A zoom camera and a thermal camera look out of one weatherproof case, one above the other. You design the face they look through.

From the case's centre, the lenses are at (0, 23) and (0, −23), each 20 in diameter. Each gets a round window, 34 across and 2 thick, bonded in from outside and not standing proud. The case is a tube 80 wide and 100 high with 3 mm walls. Flush 8 mm bars in its corners have M3 threads at (±33, ±43). The gasket on the tube's rim is 4 wide and must be held at a gap of 2. Seals under the screw heads are 7.5 across.

The cameras give off 6 W, and the case has no fan. It stands outdoors in sun and rain. Fifty a year.

Two bonded windows need flat, clean seats, and the cameras' heat needs a way out. Both point to metal: 6061 plate, milled and anodised black.

The wall that holds the windows is 5 mm. Each window lies in a 34.2 mm seat, 2.2 mm deep, so it ends 0.2 mm below the face. A 28 mm opening clears the lens and leaves a ledge for the adhesive, 3.1 mm wide and 2.8 mm thick.

Beside the windows run four upright grooves, 6 mm wide, 3 mm deep and 72 mm long. Their sides add about a fifth to the front's area for cooling. They leave 2 mm of wall, and stop short of the screws' seals.

The edge is 8 mm thick. A 72 × 92 mm land, 2 mm high, closes on the corner bars and fixes the gasket's gap. Four M3 screws pass through 3.4 mm holes.

The part in FreeCAD (millimetres):

```python
"""Camera front."""

import FreeCAD as App
import Part
from FreeCAD import Vector

FOAM_GAP = 2
CAMERA = (80, 100, -98, 130, 162)
CASE_WALL, CASE_R, END_T = 3, 1, 8  # the cases are stock rectangular tube
TIE_BAR = 8
END_SCREW = CASE_WALL + TIE_BAR / 2
GASKET_W = 4
END_RIM = (6.5, 11)
FRONT_WALL = 5
CAMERA_EYE = (28, 34.2)
FIN_GROOVES = (23, 33)
CORE_Y = 23
CLEARANCE = {3: 3.4, 4: 4.5, 5: 5.5, 6: 6.6, 8: 9}


def corners(x, y, centre=(0, 0)):
    return [(centre[0] + i * x, centre[1] + j * y) for i in (-1, 1) for j in (-1, 1)]


def block(width, length, z0, z1, r, at=(0, 0)):
    """A block centred on a point, with its upright edges rounded."""
    box = Part.makeBox(width, length, z1 - z0, Vector(at[0] - width / 2, at[1] - length / 2, z0))
    upright = [e for e in box.Edges if abs(e.CenterOfMass.z - (z0 + z1) / 2) < 1e-4]
    return box.makeFillet(r, upright)


def drill(points, d, z0, depth):
    """Cutters for round holes, from z0 upwards."""
    return [Part.makeCylinder(d / 2, depth, Vector(x, y, z0)) for x, y in points]


def mirrored(half):
    """A whole outline, anticlockwise, from its +x half."""
    return [*half, *[(-x, y) for x, y in half[::-1]]]


def end_screws(size):
    return corners(size[0] / 2 - END_SCREW, size[1] / 2 - END_SCREW)


def land(size):
    return [s - 2 * GASKET_W for s in size[:2]]


def end_plate(size, wall):
    """The outer face is at z = -END_T; four screws draw the land on to the tie bars, which sets the gasket's squeeze."""
    plate = block(*size[:2], -END_T, 0, CASE_R)
    plate = plate.fuse(block(*land(size), 0, FOAM_GAP, 3))
    pocket = block(size[0] - 2 * END_RIM[0], size[1] - 2 * END_RIM[1], wall - END_T, FOAM_GAP, 4.5)
    screws = drill(end_screws(size), CLEARANCE[3], -END_T, END_T + FOAM_GAP)
    return plate.cut([pocket, *screws]).removeSplitter()


windows = [(0, -CORE_Y), (0, CORE_Y)]
plate = end_plate(CAMERA, FRONT_WALL)
plate = plate.cut([block(6, 72, -END_T, 3 - END_T, 2.9, at) for at in mirrored([(x, 0) for x in FIN_GROOVES])])
plate = plate.cut(drill(windows, CAMERA_EYE[0], -END_T, END_T))
plate = plate.cut(drill(windows, CAMERA_EYE[1], -END_T, 2.2))

result = plate.removeSplitter()
Part.show(result)
```
